- Closes the inboard side of a robot's hub motor, carries one of its two bearings and drives the parking brake's disc.
- Datum: wheel axis, and the cover's face toward the brake at z = 0, with z running into the hub.
- Hub: 140 mm outside, bore 124, end face at z = 4, six M4 threads on a 132 circle.
- O-ring 120 × 2 seals the hub's bore.
- Bearing: 35 outside, 17 bore, z = 4 to 14; its outer ring turns with the cover. The fixed axle, 17 mm, passes through.
- Encoder ring: 64 × 44 × 3, z = 11 to 14.
- Brake disc: 24 mm square hole, z = −7 to −4, in a brake cavity 34 wide, with its floor at z = −9.
- The windings begin at z = 14.5.
- Loads: 130 N radial at the bearing, 3.2 N m from the brake.
- Wet floors; 600 a year.

Bearing seat, spigot and seal groove must run true to each other, so they are turned in one chucking from 6061-T6 bar.

The spigot is 0.06 mm smaller than the hub's bore and centres the cover. Its groove has a root of 120.8 mm, which leaves (124 − 120.8) / 2 = 1.6 mm for the 2 mm cord: a squeeze of 20%. The bearing seat is 34.98 mm, a light press, because the outer ring turns.

A boss 44 mm across surrounds the seat, and its 48 mm foot ends at z = 11 as the shoulder for the encoder ring. Between boss and spigot the plate is recessed to a web of 4 mm.

On the brake's side stands a square of 24 mm, 8 mm long, with its corners turned to 30 mm so that it fits the cavity. Brake torque passes through six screws on a 66 mm radius: 3.2 / 0.066 = 48 N in all. An 18 mm bore clears the axle by half a millimetre all round.

CAD program (build123d, mm):

```python
"""Hub cover."""

from build123d import *

UNDER = (Align.CENTER, Align.CENTER, Align.MAX)
CLEAR = {3: 3.4, 4: 4.5, 5: 5.5, 6: 6.6, 8: 9}  # clearance holes by thread
LEAD_IN = 0.5
HUB_D = 140
HUB_BORE = 124
COVER_T = 4
SPIGOT_L = 7
BOSS_D = 44
BOSS_FOOT = 48
BOSS_RELIEF = 29
HUB_PCD = 132
SPIGOT_PLAY = 0.06
BEARING_D = 17  # 6003-2RS
BEARING_OD = 35
BEARING_W = 10
INNER_BEARING_Z = 4
BEARING_SEAT = BEARING_OD - 0.02  # N7: the outer ring turns
SEAL_ROOT, SEAL_W, SEAL_Z = 120.8, 2.8, 6.2  # groove for the O-ring 120 x 2
SQUARE, SQUARE_D, SQUARE_L = 24, 30, 8  # on the hub cover; it drives the brake's disc


def section(points, plane=Plane.XZ):
    with BuildSketch(plane) as sketch:
        with BuildLine():
            Polyline(*points, close=True)
        make_face()
    return sketch.sketch


def drive_square():
    with BuildPart() as part:
        Cylinder(SQUARE_D / 2, SQUARE_L, align=UNDER)
        chamfer(part.edges().sort_by(Axis.Z)[0], 1)
        Box(SQUARE, SQUARE, SQUARE_L, align=UNDER, mode=Mode.INTERSECT)
        Hole(BEARING_D / 2 + 0.5)
    return part.part


spigot, seat, boss, end = (HUB_BORE - SPIGOT_PLAY) / 2, BEARING_SEAT / 2, INNER_BEARING_Z + BEARING_W, COVER_T + SPIGOT_L
with BuildPart() as part:
    revolve(section([
        (BEARING_D / 2 + 0.5, 0), (HUB_D / 2 - LEAD_IN, 0), (HUB_D / 2, LEAD_IN), (HUB_D / 2, COVER_T), (spigot, COVER_T), (spigot, SEAL_Z), (SEAL_ROOT / 2, SEAL_Z), (SEAL_ROOT / 2, SEAL_Z + SEAL_W),
        (spigot, SEAL_Z + SEAL_W), (spigot, end - LEAD_IN), (spigot - LEAD_IN, end), (spigot - 5, end), (spigot - 5, COVER_T), (BOSS_FOOT / 2, COVER_T), (BOSS_FOOT / 2, end), (BOSS_D / 2, end),
        (BOSS_D / 2, boss - LEAD_IN), (BOSS_D / 2 - LEAD_IN, boss), (seat + LEAD_IN, boss), (seat, boss - LEAD_IN), (seat, INNER_BEARING_Z), (BOSS_RELIEF / 2, INNER_BEARING_Z), (BOSS_RELIEF / 2, INNER_BEARING_Z - 1), (BEARING_D / 2 + 0.5, INNER_BEARING_Z - 1)]), Axis.Z)
    with PolarLocations(HUB_PCD / 2, 6):
        Hole(CLEAR[4] / 2)
    add(drive_square())

result = part.part
```
